Where a glider's rudder shaft leaves its dry gear case, this part closes the case, seals the turning shaft and steadies it. Heights are over the hull's axis, in mm.

- Case: 36 bore, top face at 82, six M3 threads on a 45 circle. The top reaches 27 from the shaft's axis on its nearest side.
- Shaft: 14.95 across, in a flanged bush 17 outside and 8 long, with a flange 23 across and 1 thick underneath.
- Below: wheel hub 23 across, top at 70.7. With the rudder amidships, a 3 mm cross pin at 67.5 reaches 16.5 from the axis to starboard (-y in the model) and ends flush with the hub to port; it must stop the rudder just past ±40°.
- Above: the rudder's stock begins at 90.
- Sea at 10.1 MPa outside, air inside.
- 200 N sideways on the fin at 288; the shaft's foot bearing is centred at 47.5.
- 30 a year, in sea water.

Side load decides the fit. With 200 N at the fin's tip the bush takes 200 × 240 / 28.5 = 1.7 kN, so the bush sits inside a 10 mm spigot that bears directly in the case's bore. Spigot, bush seat and seal grooves are turned in one chucking from 6061-T6, then anodised.

The sea presses the 54 mm flange on to the case with about 8.5 kN. The six M3 screws therefore only hold it on deck, and a 5 mm flange is enough.

One O-ring groove seals the spigot.  Two grooves in the 15.1 mm bore seal the shaft; a 24 mm boss closes the upper one.

Two blind holes in the lower face, 13.5 mm from the axis, take 3 mm stop pins. There they clear the hub by 0.5 mm and catch the cross pin at ±42°.

The model, in build123d:

```python
"""Gland."""

import math
from typing import NamedTuple
from build123d import *

class Cut(NamedTuple):
    """One diameter of a hole: drilled, flat-bottomed, reamed, bored, tapped or milled into a rim."""

    kind: str
    d: float
    depth: float
    pitch: float = 0


class Holes(NamedTuple):
    """Like holes in one face; the plane's normal points out of the piece."""

    face: Plane
    at: list
    cuts: list


class Turned(NamedTuple):
    """Outside and bore as (diameter, z) with z rising, and outside threads as (thread, tip, end)."""

    outside: list
    inside: list = []
    studs: list = []


def drilled(d, depth):
    return [Cut("drill", d, depth)]


def pinned(d, depth, beyond=1):
    """Reamed undersize, for a pressed dowel."""
    return [Cut("drill", d - 0.2, depth + beyond), Cut("ream", d - PIN_PRESS, depth)]


def under(z):
    """A face that looks down; its x runs against the piece's."""
    return Plane((0, 0, z), x_dir=(-1, 0, 0), z_dir=(0, 0, -1))


def paired(*points):
    return [(sign * x, y) for x, y in points for sign in (1, -1)]


def polar(radius, angle):
    return radius * math.cos(math.radians(angle)), radius * math.sin(math.radians(angle))


def bolt_circle(diameter, count, start=45, centre=(0, 0)):
    points = [polar(diameter / 2, start + 360 * k / count) for k in range(count)]
    return [(centre[0] + x, centre[1] + y) for x, y in points]


def land(d, z0, z1, low=0, high=0, grooves=()):
    """One diameter from z0 to z1, with chamfers at its ends (negative in a bore) and grooves (root, z, width)."""
    start = [(d - 2 * low, z0), (d, z0 + abs(low))] if low else [(d, z0)]
    end = [(d, z1 - abs(high)), (d - 2 * high, z1)] if high else [(d, z1)]
    return start + [p for root, z, w in grooves for p in ((d, z), (root, z), (root, z + w), (d, z + w))] + end


EDGE = 0.5
PLAY = 0.05
PIN_PRESS = 0.02
GLAND_DEPTH = 1.15
GLAND_W = 2


def seal_grooves(bore, places):
    return [(bore - 2 * GLAND_DEPTH, z - GLAND_W / 2, GLAND_W) for z in places]


RUDDER_STOP = 42
CASE_TOP = 82
CASE_BORE = 36
GLAND_Z = 72
STOP_R = 13.5
GLAND_D, GLAND_FLANGE, GLAND_TOP, GLAND_SEAL, SHAFT_SEALS = 54, 87, 89, 78, (82.5, 86.5)
GLAND_SCREWS = bolt_circle(45, 6, 0)
RUDDER_SHAFT_D = 15
STOCK_D = 24
BUSH_D = 17
BUSH_L = 8
STOP_PIN_IN = 7
GLAND_SEAT = GLAND_Z + BUSH_L + 0.3
GLAND = Turned(
    land(CASE_BORE - PLAY, GLAND_Z, CASE_TOP, EDGE, grooves=seal_grooves(CASE_BORE, [GLAND_SEAL]))
    + land(GLAND_D, CASE_TOP, GLAND_FLANGE, EDGE, EDGE)
    + land(STOCK_D, GLAND_FLANGE, GLAND_TOP, 0, EDGE),
    land(BUSH_D, GLAND_Z, GLAND_SEAT, -EDGE)
    + land(RUDDER_SHAFT_D + 0.1, GLAND_SEAT, GLAND_TOP, grooves=[(RUDDER_SHAFT_D + 2.4, z - GLAND_W / 2, GLAND_W) for z in SHAFT_SEALS]),
)
STOP_PINS = paired(polar(STOP_R, RUDDER_STOP + math.degrees(math.asin(3 / STOP_R)) - 90))
GLAND_HOLES = [Holes(under(CASE_TOP), GLAND_SCREWS, drilled(3.4, 6)), Holes(under(GLAND_Z), STOP_PINS, pinned(3, STOP_PIN_IN))]
BELOW = (Align.CENTER, Align.CENTER, Align.MAX)


def radii(outline):
    return [(d / 2, z) for d, z in outline]


def half_section(shape):
    """The half section of a turned piece, to be revolved about Z."""
    with BuildSketch(Plane.XZ) as section:
        for outline, mode in ((shape.outside, Mode.ADD), (shape.inside, Mode.SUBTRACT)):
            if outline:
                Polygon((-1, outline[0][1]), *radii(outline), (-1, outline[-1][1]), align=None, mode=mode)
        split(bisect_by=Plane.YZ)
    return section.sketch


def drill(*patterns):
    """Cuts hole patterns into the piece being built."""
    for pattern in patterns:
        with Locations(pattern.face), Locations(*pattern.at):
            for cut in pattern.cuts:
                if cut.kind == "cone":
                    Cone(0, cut.d / 2, cut.depth, align=BELOW, mode=Mode.SUBTRACT)
                else:
                    Cylinder(cut.d / 2, cut.depth, align=BELOW, mode=Mode.SUBTRACT)


with BuildPart() as gland:
    revolve(half_section(GLAND), Axis.Z)
    drill(*GLAND_HOLES)

result = gland.part
```
